- Holds the D ring of a neck strap on the side of a handheld instrument.
- Datum: on the flat side panel, midway between two M3 threads 26 apart on a level line; z up, x outward.
- Screw heads are 5.6 across.
- Ring: 2.5 mm wire. Its bar is straight for 17 mm and is butted, not welded, in the middle. The ring must swing and must not come off in use.
- Above the panel, from z 7.5 to 10, a deck edge stands 0.2 proud; its top corner is chamfered 0.8.
- Load: 30 N upward through the ring.
- Rain and sweat.
- 3,000 a year, two per instrument.

At 30 N strength is easy; keeping the ring captive without a weld is the real task. I use 1.2 mm stainless 304, laser cut, with a 15 mm tab that fits inside the ring's straight bar and covers its butt joint.

The tab leans out by 35°, then curls over the wire with a 1.5 mm inside radius, which leaves 0.25 all round. The curl's tip comes back to 0.3 mm from the panel's plane, far less than the 2.5 mm wire, so the case itself closes the hook. The ring goes in before the anchor is screwed on.

If the ring bears right at the tip, the lever to the curl's outer side is 3.5 mm: 30 x 3.5 = 105 N mm on a section of 15 x 1.2² / 6 = 3.6 mm³, or 29 MPa. The steel yields at about 200.

The plate is 36 x 10 mm with 3.4 mm holes. Slots beside the tab's root keep the bend from tearing into it.

The part in OpenSCAD (millimetres):

```openscad
// Strap anchor, as it sits on the instrument's right side; the brief's datum is
// at x 61, y 0, z 97 here. The curl shuts the ring in against the case.

$fn = 96;
eps = 0.01;

SIDES = [1, -1];  // right, left
HALF = 61;
ANCHOR_HALF = 18;
ANCHOR_Z = [92.5, 102.5];
ANCHOR_T = 1.2;
ANCHOR_TAB = 15;
ANCHOR_SCREW = [13, 97];
ANCHOR_KNEE = 99.2;
ANCHOR_JOG = 35;
ANCHOR_RAMP = 4.4;
CURL_R = 1.5;
CURL_TIP = 1.4;
RING_X = HALF + 2 * ANCHOR_T * (1 - cos(ANCHOR_JOG)) + ANCHOR_RAMP * sin(ANCHOR_JOG) - CURL_R * cos(ANCHOR_JOG);
RING_Z = ANCHOR_KNEE + (2 * ANCHOR_T + CURL_R) * sin(ANCHOR_JOG) + ANCHOR_RAMP * cos(ANCHOR_JOG);

function polar(centre, r, angle) = centre + r * [cos(angle), sin(angle)];

// Points along an arc, both ends included.
function arc(centre, r, from, to) =
    let (n = ceil(abs(to - from) / 360 * $fn))
    [for (i = [0 : n]) polar(centre, r, from + (to - from) * i / n)];

// The flat plate with its two screw holes, slit on both sides of the tab.
module anchor_plate() {
    z0 = ANCHOR_Z[0];
    z1 = ANCHOR_Z[1];
    y = ANCHOR_TAB / 2;
    root = ANCHOR_KNEE - 1;
    corner = 1;

    translate([HALF, 0, 0])
        rotate([90, 0, 90])
            linear_extrude(ANCHOR_T) {
                difference() {
                    translate([-ANCHOR_HALF, z0])
                        offset(r = corner)
                            translate([corner, corner])
                                square([2 * (ANCHOR_HALF - corner), z1 - z0 - 2 * corner]);
                    translate([-y - 1.5, root])
                        square([2 * (y + 1.5), z1 - root + eps]);
                    for (k = SIDES)
                        translate([k * ANCHOR_SCREW[0], ANCHOR_SCREW[1]])
                            circle(r = 1.7);
                }
                translate([-y, root - eps])
                    square([2 * y, ANCHOR_KNEE - root + eps]);
            }
}

t = ANCHOR_T;
ring = [RING_X, RING_Z];
a = ANCHOR_JOG;
knee = [HALF + 2 * t, ANCHOR_KNEE];

module curl() {
    rotate([90, 0, 0])
        linear_extrude(ANCHOR_TAB, center = true)
            polygon(concat(
                [[HALF, ANCHOR_KNEE - eps]],  // overlaps the tab
                arc(knee, 2 * t, 180, 180 - a),
                arc(ring, CURL_R, -a, 90),
                [
                    [RING_X - CURL_TIP, RING_Z + CURL_R],
                    [RING_X - CURL_TIP, RING_Z + CURL_R + t]
                ],
                arc(ring, CURL_R + t, 90, -a),
                arc(knee, t, 180 - a, 180),
                [[HALF + t, ANCHOR_KNEE - eps]]
            ));
}

union() {
    anchor_plate();
    curl();
}
```
